Frame for the right front lamp of a street robot: it fills the space between a clear lens and the body's corner. Datum: robot's middle plane (y), z above the ground, radii about the wheel axle at z=160, front toward -x.

- Body corner: its skin turns over an edge at y=231, radius 480 (rounded 8), and bends at y=250, radius 472 (rounded 32). From there it heads for y=272 at 400, but ends at y=267, radius 416.
- Lens: 2 thick, 57.9 high about z=226. Its face bends at y=253, radius 475, and at y=284, radius 408. It begins at y=235 and at radius 390. Its lower edge carries a gate vestige at x=-394.
- LED panel on the body corner, 44 x 16, which must shine through.
- Black side panel: its notch is 69 high about z=226 and ends at radius 383.5. The panel shifts up to 2 mm with heat, here nearly all of it fore and aft: up and down it is 0.7 at most.
- Rain gets in and must get out.
- 200 of this hand a year.

Between a doubly curved body and a curved lens only a thin, wrapped frame remains. Sintered PA12 follows both surfaces without a tool, which matters at 200 of one hand. Black powder needs no paint.

The rim is 3.75 wide all round, and its outer face is flush with the lens. Outside it is 66 high, which leaves 1.5 above and below in the panel's notch, where the panel moves 0.7 at most. It ends at radius 386, 2.5 from the panel's edge, so the panel's 2 mm of movement doesn't reach it. The back is cut to the body's skin with 0.2 for adhesive. Over the rounded edge at y=231 this gap opens to 1.2, which the adhesive must fill. From radius 416 down to 386 the frame has no body behind it and stands free.

The middle is open from front to back, so the LED panel on the body shines straight through. The opening is 58.5 high and leaves the lens 0.3 on each side, because sintered PA12 strays by about 0.3: with a rim of 4 the lens would have 0.05 to spare, and might not go in. Four stops hold the lens flush with the rim, two above and two below, 6 wide and 1.5 high, 2 behind the outer face and clear of the pocket. Without them it could sink onto the LED panel. The lower two don't dam the water: one sits right in the corner at y=235 and fills the room back to the body, the other lies between radius 404 and 411 and is only 3 deep, so that water runs past behind it, where 8 of the rim stays free. In the lower rim, at x=-394, a pocket 7 wide and 0.8 deep clears the lens's gate vestige and lets water out.

The part in FreeCAD (millimetres):

```python
"""Right headlamp housing."""

import math
import FreeCAD as App
import Part
from FreeCAD import Vector

AXLE_Z = 160
GLUE_LINE = 0.2
DRAFT = 4
FENDER = [(272, 400), (250, 472, 32), (231, 480, 8)]  # distance from the middle, radius, rounding
HEADLAMP_Z = 226
HEADLAMP_H = 66
HEADLAMP_R = 386
HEADLAMP_RIM = 3.75  # leaves the lens 0.3 on each side, as sintered PA12 strays
HEADLAMP = [(253, 475, 34), (284, 408, 30)]  # as FENDER
GATE_X, GATE_POCKET = -394, (7, 0.8)  # a pocket in the rim under the lens takes the vestige of its gate, and drains the lamp
LENS_WALL = 2
STOP, STOP_X = (6, 1.5, 3), -406  # stops behind the lens: width, height and depth; the middle of those outside the corner


def sin(a):
    return math.sin(math.radians(a))


def cos(a):
    return math.cos(math.radians(a))


def tan(a):
    return math.tan(math.radians(a))


def box(centre, length, width, height):
    """A box about its centre."""
    return Part.makeBox(length, width, height, Vector(*centre) - Vector(length / 2, width / 2, height / 2))


def shifted(corners, by):
    """The corners of an outline whose edges are moved to their left."""
    points, out = [Vector(c[0], c[1], 0) for c in corners], []
    for k, p in enumerate(points):
        ways = p - points[k - 1], points[(k + 1) % len(points)] - p
        a, b = (Vector(-w.y, w.x, 0).normalize() for w in ways)
        out.append(p + (a + b) * (by / (1 + a.dot(b))))
    return out


def outline(corners, inset=0):
    """A face through corners (u, v, and a radius if rounded), counter-clockwise, drawn in by inset."""
    points, turns = shifted(corners, inset), []
    for k, p in enumerate(points):
        if len(corners[k]) == 2:
            turns.append((p,))
            continue
        a, b = (points[k - 1] - p).normalize(), (points[(k + 1) % len(points)] - p).normalize()
        r = corners[k][2] - inset
        half = math.degrees(a.getAngle(b)) / 2
        turns.append((p + a * (r / tan(half)), p + (a + b).normalize() * (r / sin(half) - r), p + b * (r / tan(half))))
    edges = []
    for last, turn in zip(turns[-1:] + turns, turns):
        edges.append(Part.LineSegment(last[-1], turn[0]).toShape())
        if len(turn) > 1:
            edges.append(Part.Arc(*turn).toShape())
    return Part.Face(Part.Wire(edges))


def radial(angle):
    """The plane of the body's section: u is y, v the distance from the axle."""
    u, v, normal = Vector(0, 1, 0), Vector(cos(angle), 0, sin(angle)), Vector(sin(angle), 0, -cos(angle))
    return App.Placement(Vector(0, 0, AXLE_Z), App.Rotation(u, v, normal, "ZXY"))


def swept(section, start, end=180 - DRAFT, legs=140):
    """A section swept round the axle to the end of the arch, where it runs on downward."""
    arch = section.transformed(radial(start).toMatrix()).revolve(Vector(0, 0, AXLE_Z), Vector(0, -1, 0), end - start)
    leg = section.transformed(radial(end).toMatrix()).extrude(Vector(-sin(end), 0, cos(end)) * legs)
    return arch.fuse(leg).removeSplitter()


def headlamp_band(inset, rim):
    """The left headlamp's outer shape, inset under its face and drawn in by rim all round."""
    section = outline([(-200, 300), (-200, 497), *[(-c[0], *c[1:]) for c in HEADLAMP], (-HEADLAMP[-1][0], 300)], inset)
    window = Part.makePlane(100, 200, Vector(-FENDER[-1][0] - rim - 100, HEADLAMP_R + rim, 0))
    band = swept(section.common(window).Faces[0], 160)
    return band.common(box((-440, -250, HEADLAMP_Z), 200, 100, HEADLAMP_H - 2 * rim))


def fender_room(lift, start):
    """The left body corner and what lies inside it, out to 272 from the middle plane."""
    return swept(outline([(-200, 340), (-200, 492), *[(-c[0], *c[1:]) for c in FENDER[:0:-1]], (-FENDER[0][0], FENDER[0][1]), (-FENDER[0][0], 340)], -lift), start)


def lens_stops():
    """Two above and two below, behind the left lens: one in its corner, back to the body, and one that water runs past behind. They reach into the rim."""
    width, high, deep = STOP
    stops = box((-440, -FENDER[-1][0] - HEADLAMP_RIM, HEADLAMP_Z), 200, 2 * width, HEADLAMP_H)
    stops = stops.fuse(box((STOP_X, -250, HEADLAMP_Z), width, 100, HEADLAMP_H))
    stops = stops.common(headlamp_band(LENS_WALL, 1))
    stops = stops.cut(headlamp_band(LENS_WALL + deep, 0))
    stops = stops.cut(box((-440, -250, HEADLAMP_Z), 200, 100, HEADLAMP_H - 2 * (HEADLAMP_RIM + high)))
    return stops.removeSplitter()


def make_left_headlamp_housing():
    housing = headlamp_band(0, 0).cut(headlamp_band(-1, HEADLAMP_RIM))
    housing = housing.fuse(lens_stops()).removeSplitter()
    housing = housing.cut(fender_room(GLUE_LINE, 159))
    gate = (GATE_X, -HEADLAMP[-1][0], HEADLAMP_Z - HEADLAMP_H / 2 + HEADLAMP_RIM)
    housing = housing.cut(box(gate, GATE_POCKET[0], 4 * LENS_WALL, 2 * GATE_POCKET[1]))
    return housing.removeSplitter()


left = make_left_headlamp_housing()

result = left.mirror(Vector(0, 0, 0), Vector(0, 1, 0))
Part.show(result)
```
